This part is the front half of a round floor robot's outer wall, and the face that meets furniture. The robot weighs 0.6 kg and runs at 0.18 m/s. Datum: the robot's middle, on the floor, front toward -y.

- Base below: a ledge at z = 14 from radius 126.9 to 128, with a lip inside it that rises to z = 17.
- Deck above: its skirt runs from radius 114.9 to 116.6, with its underside at z = 58.7. It is fitted after this part and can hold it down.
- Rear wall, to be continued visually: radius 128.6, rim top at z = 63. It begins with a recessed strip from y = 0.8 to 4.5.
- Two posts of the base at (±116, -24) offer 2.6 × 8 screws from below. Their seats are at z = 48, in sockets 5.75 wide and 1.2 deep; the screw passes 1.5 of plastic first.
- A gearbox inside reaches radius 127.5, 51° to either side of the front, from z = 22.5 to 37.2. At the very front, a clip that holds its motor rises to z = 56.85, out to radius 121.
- Indoor use; 200,000 a year.

A bump brings only 0.5 × 0.6 × 0.18² = 10 mJ, so a plain 1.5 mm wall in moulded ABS will do. Its outside has radius 130, which puts it 1.4 mm proud of the rear wall: the joint reads as a step, and small errors don't show. The inside still clears the gearbox by 0.8 mm.

At the top the wall turns in to a rim at z = 63, then drops to a flange that reaches in to radius 114.7. The flange's underside, at z = 57.4, passes 0.55 mm above the motor's clip, so it can't be made much thicker downward. The deck's skirt stands on that flange with 1.7 mm of overlap and traps the band along its whole length, so two screws are enough. Their bosses are 5.5 mm across at the joint and enter the posts' sockets.

Five ribs inside stand on the base's ledge, about 0.1 mm from its lip. They carry a push from above, and pass a bump to the base before the wall bends far. The tall faces have draft, so the core draws straight down without slides.

The part in FreeCAD (millimetres):

```python
"""Front band."""

import math
import FreeCAD as App
import Part
from FreeCAD import Vector

BODY_R = 130
WALL = 1.5
THIN = 1.3
DRAFT = 0.6
DECK_R = 116.3
RIM_TOP, RIM_EDGE, RIM_INNER_EDGE = 63, 3, 1.6
HEM_Z = 14  # lower edge of the white wall
GROOVE_Z = 60.2
SKIRT_R, SKIRT_Z = DECK_R + 0.3, GROOVE_Z - WALL
BAND_RIM_R, BAND_GROOVE_Z, BAND_FLANGE_R = 121, 59.1, 114.7
BAND_RIBS = (-65, -28, 0, 28, 65)  # degrees from the front
LIP_R = 126.9
BIG = (2.6, 8)
BAND_POSTS = [(s * 116, -24, 48) for s in (-1, 1)]
Z_AXIS = Vector(0, 0, 1)


def lean(height, angle=DRAFT):
    return height * math.tan(math.radians(angle))


def figure(points):
    """A closed outline through (u, v) or (u, v, corner radius)."""
    corners = [Vector(0, p[0], p[1]) for p in points]
    edges, ends = [], []
    for i, p in enumerate(points):
        corner = corners[i]
        if len(p) == 2:
            ends.append((corner, corner, None))
            continue
        r = p[2]
        back = (corners[i - 1] - corner).normalize()
        ahead = (corners[(i + 1) % len(corners)] - corner).normalize()
        half = back.getAngle(ahead) / 2
        reach = r / math.tan(half)
        middle = corner + (back + ahead).normalize() * (r / math.sin(half) - r)
        ends.append((corner + back * reach, corner + ahead * reach, middle))
    for i, (start, end, middle) in enumerate(ends):
        if middle is not None:
            edges.append(Part.Arc(start, middle, end).toShape())
        edges.append(Part.LineSegment(end, ends[(i + 1) % len(ends)][0]).toShape())
    return Part.Face(Part.Wire(edges))


def turned(points):
    return figure(points).revolve(Vector(0, 0, 0), Z_AXIS, 360)


def rib(length, width, distance, angle):
    """An upright rib, widest at the top, at an angle around the axis."""
    x, y = length / 2, width / 2
    d = lean(RIM_TOP - HEM_Z, 0.5)
    shape = Part.makeWedge(-x + d, HEM_Z, -y + d, -y, -x, x - d, RIM_TOP, y - d, y, x)
    shape.rotate(Vector(0, 0, 0), Vector(1, 0, 0), 90)
    shape.translate(Vector(distance, 0, 0))
    shape.rotate(Vector(0, 0, 0), Z_AXIS, angle)
    return shape


def boss_d(screw):
    return 2 * screw[0] + 0.3


def bosses(places, screw, root, face):
    r = boss_d(screw) / 2
    return [Part.makeCone(r, r + lean(root - face), root - face, Vector(x, y, face)) for x, y, _ in places]


def pilots(places, screw, face, end, lead=0.3):
    """Holes from the mouth up to the end, with a lead-in."""
    r = round(0.79 * screw[0], 2) / 2
    depth = end - face - lead
    holes = []
    for x, y, _ in places:
        holes.append(Part.makeCone(r + lead, r, lead, Vector(x, y, face)))
        holes.append(Part.makeCone(r, r - lean(depth, 0.5), depth, Vector(x, y, face + lead)))
    return holes


def band_room():
    """The section of the hollow under the front band's flange and rim."""
    top, inner, flange = RIM_TOP - WALL, BODY_R - WALL, SKIRT_Z - THIN
    return [(inner, HEM_Z), (inner - lean(top - HEM_Z), top, RIM_EDGE - WALL), (BAND_RIM_R + WALL, top, 0.5),
            (BAND_RIM_R + WALL - 0.1, flange), (BAND_FLANGE_R, flange)]


seat = SKIRT_R + 0.15  # the deck's skirt stands on the flange inside this step
band = turned([(BODY_R, HEM_Z), (BODY_R - lean(RIM_TOP - HEM_Z), RIM_TOP, RIM_EDGE), (BAND_RIM_R, RIM_TOP, RIM_INNER_EDGE),
               (BAND_RIM_R - 0.1, BAND_GROOVE_Z), (seat + 0.3, BAND_GROOVE_Z), (seat, SKIRT_Z), (BAND_FLANGE_R, SKIRT_Z),
               *band_room()[::-1]])

# the front half, up to a leaning plane
low, high, far = HEM_Z - 5, RIM_TOP + 5, BODY_R + 10
front = Part.Face(Part.makePolygon([Vector(-far, y, z) for y, z in (
    (-far, low), (-lean(low - HEM_Z), low), (-lean(high - HEM_Z), high), (-far, high), (-far, low))]))
band = band.common(front.extrude(Vector(2 * far, 0, 0)))

# ribs that stand on the base's ledge, against its lip, and two bosses
inside = turned([(0, HEM_Z), (BODY_R - WALL / 2, HEM_Z),
                 (BODY_R - WALL / 2 - lean(RIM_TOP - HEM_Z), RIM_TOP - WALL / 2, RIM_EDGE), (0, RIM_TOP - WALL / 2)])
ribs = [rib(4.6, 1.8, LIP_R + 2, a - 90).common(inside) for a in BAND_RIBS]
band = band.fuse(ribs + bosses(BAND_POSTS, BIG, SKIRT_Z - THIN, BAND_POSTS[0][2])).removeSplitter()
band = band.cut(pilots(BAND_POSTS, BIG, BAND_POSTS[0][2], SKIRT_Z - THIN))

result = band
Part.show(result)
```
